A small brushed motor in each foot of a toy robot needs its first gear, 200,000 a year in all. The motor's face is the datum: a nose stands 1.6 mm high, and the knurled 2 mm shaft ends at 9.5 mm. The mating wheel has 30 teeth, module 0.5, 20° pressure angle and a profile shift of -0.25. Its axis is 10.1 mm away and its teeth lie between 2.7 and 4.2 mm. The case's lid lies between motor and gear: it reaches 2.4 mm and has a 6.1 mm hole for the nose. The case's wall is at 12.9 mm. The stage must reduce 3:1. The motor runs up to 11,500 rpm and stalls at 3.6 mN m, in grease, and the gear is pressed on by hand without a depth gauge.

A 3:1 stage against 30 teeth fixes ten teeth. Stall puts only 3.6 / 2.5 = 1.4 N on a tooth, so moulded acetal is ample and runs quietly in grease. A shift of +0.25 matches the wheel and thickens the roots, which ten teeth need.

The teeth are 3.7 mm long and start 2.6 mm from the motor's face, 1 mm clear of its nose and 0.2 mm clear of the lid. They overlap the wheel on both sides.

A 3.6 mm hub runs on past the teeth to the shaft's end and is closed by a 0.9 mm floor. That floor stops the gear on the shaft, so the operator simply presses until it seats. The hub ends 10.4 mm from the face, 2.5 mm short of the case's wall. The bore is 1.95 mm, a 0.05 mm press over the knurl, with a chamfered mouth. The gate is on the hub's closed end, away from the teeth.

The model, in CadQuery:

```python
"""Motor pinion. z = 0 is the open end of the teeth, 2.6 mm from the motor's face; z runs away from the motor."""

import math
import cadquery as cq

PRESS = 0.05
LEAD_IN = 0.3
DRAFT = 0.7
MOTOR_NOSE = (6, 1.6)
MOTOR_SHAFT = (2, 9.5)
MODULE = 0.5
PINION_TEETH = 10
PRESSURE_ANGLE = 20
SHIFT, BACKLASH, PINION_ADDENDUM = 0.25, 0.03, 0.95
WHEEL_FACE = 1.5
PINION_FACE = 2.2
PINION_X, PINION_HUB, HUB_FLOOR = MOTOR_NOSE[1] + 1, 3.6, 0.9  # from the motor's face; a pressed hub is blind, and its floor stops it on the shaft


def slope(angle):
    return math.tan(math.radians(angle))


def polar(radius, angle):
    return radius * math.cos(math.radians(angle)), radius * math.sin(math.radians(angle))


def teeth(count, shift):
    """An involute spur gear's outline, with a tooth on +x."""
    pitch, angle = MODULE * count / 2, math.radians(PRESSURE_ANGLE)
    base, tip, root = pitch * math.cos(angle), pitch + MODULE * (PINION_ADDENDUM + shift), pitch - MODULE * (1.25 - shift)
    involute = lambda a: math.tan(a) - a
    half = lambda r: math.degrees((MODULE * (math.pi / 2 + 2 * shift * math.tan(angle)) - BACKLASH) / (2 * pitch) + involute(angle) - involute(math.acos(min(base / r, 1))))
    radii = (root, (root + pitch) / 2, (pitch + tip) / 2 - 0.1, tip)
    gear = cq.Workplane("XY").moveTo(*polar(root, -half(root)))
    for k in range(count):
        turn = 360 * k / count
        rise, fall = [polar(r, turn - half(r)) for r in radii], [polar(r, turn + half(r)) for r in radii[::-1]]
        if k > 0:
            gear = gear.lineTo(*rise[0])
        gear = (
            gear.spline(rise[1:], includeCurrent=True)
            .lineTo(*fall[0])
            .spline(fall[1:], includeCurrent=True)
        )
    return gear.close()


bore, shaft_end = MOTOR_SHAFT[0] - PRESS, MOTOR_SHAFT[1] - PINION_X
hub_end = shaft_end + HUB_FLOOR
hub_root = PINION_HUB / 2 + (hub_end - WHEEL_FACE) * slope(DRAFT)

hub = (
    cq.Workplane("XZ")
    .polyline([(0, WHEEL_FACE), (hub_root, WHEEL_FACE), (PINION_HUB / 2, hub_end), (0, hub_end)])
    .close()
    .revolve(360, (0, 0), (0, 1))
)

result = (
    teeth(PINION_TEETH, SHIFT)
    .extrude(WHEEL_FACE + PINION_FACE)
    .union(hub)
    .cut(cq.Workplane("XY").circle(bore / 2).extrude(shaft_end))
    .faces("<Z")
    .edges("%CIRCLE")
    .chamfer(LEAD_IN)
)
```
